In the intake filter and the muffler of a vacuum pump, a fibre cartridge 52 mm across with a 27 mm bore hangs on an M6 stud along its axis, and its lower end must be closed, centred on the stud and held up by an M6 nut, 10 mm across flats. Air flows inward through the cartridge, at up to 130 °C in the muffler, and if the intake cartridge clogs completely, up to 1 bar presses on the closed end from below. A glass jar with a 56.6 mm mouth is drawn off downward past it whenever the cartridge is cleaned; two go into each pump, 6,000 a year.

One stamping can close, centre and clamp the cartridge. At 6,000 a year a simple blanking and forming tool pays, and 1 mm DC01 sheet forms easily; zinc keeps it from rusting after the cartridge is washed.

The disc is 53 mm across. That covers the cartridge's whole end face, yet leaves 1.8 mm on each side when the jar comes past. Its middle is raised 2.5 mm into the cartridge's bore. The flat rim begins at about 26.8 mm diameter, just inside the 27 mm bore, so the raised part centres the cartridge.

The hollow underneath takes the nut. Its flat is nearly 18 mm across, enough for a socket on a 10 mm hexagon. The 6.6 mm hole slips over the stud, and the nut covers it, so dust can't pass round the fibre.

Dust clogs the cartridge from outside, so the fibre behind it is under vacuum too and the pressure counts over the full 52 mm: 0.1 × π × 52² / 4 = 212 N press the disc upward, which helps the nut.

The model, in build123d:

```python
"""Holder disc."""

from build123d import *

BOLT_HOLE = 6.6
CARTRIDGE_ID = 27
DISC_D, DISC_T, DISC_RISE = 53, 1, 2.5  # its raised middle centres the cartridge's lower end
DISC_FORM = [(BOLT_HOLE / 2, DISC_RISE), (CARTRIDGE_ID / 2 - 4, DISC_RISE, 1.5), (CARTRIDGE_ID / 2 - 1, 0, 2.5), (DISC_D / 2, 0)]


def outline(points):
    """A face through (x, y) or (x, y, corner radius)."""
    face = Face(Wire.make_polygon([p[:2] for p in points]))
    for x, y, radius in (p for p in points if len(p) == 3):
        face = face.fillet_2d(radius, [face.vertices().sort_by_distance((x, y, 0))[0]])
    return face if face.normal_at().Z > 0 else -face


def beside(points, t):
    """The same run of lines and corner radii, t to its left."""
    ways = [(Vector(b[:2]) - Vector(a[:2])).normalized() for a, b in zip(points, points[1:])]
    moved = []
    for p, a, b in zip(points, ways[:1] + ways, ways + ways[-1:]):
        q = Vector(p[:2]) + Vector(0, 0, t).cross(a + b) / (1 + a.dot(b))
        moved.append((q.X, q.Y, *(r - t if a.cross(b).Z > 0 else r + t for r in p[2:])))
    return moved


points = DISC_FORM + beside(DISC_FORM, DISC_T)[::-1]

with BuildPart() as part:
    with BuildSketch(Plane.XZ):
        add(outline(points))
    revolve(axis=Axis.Z)

result = part.part
```
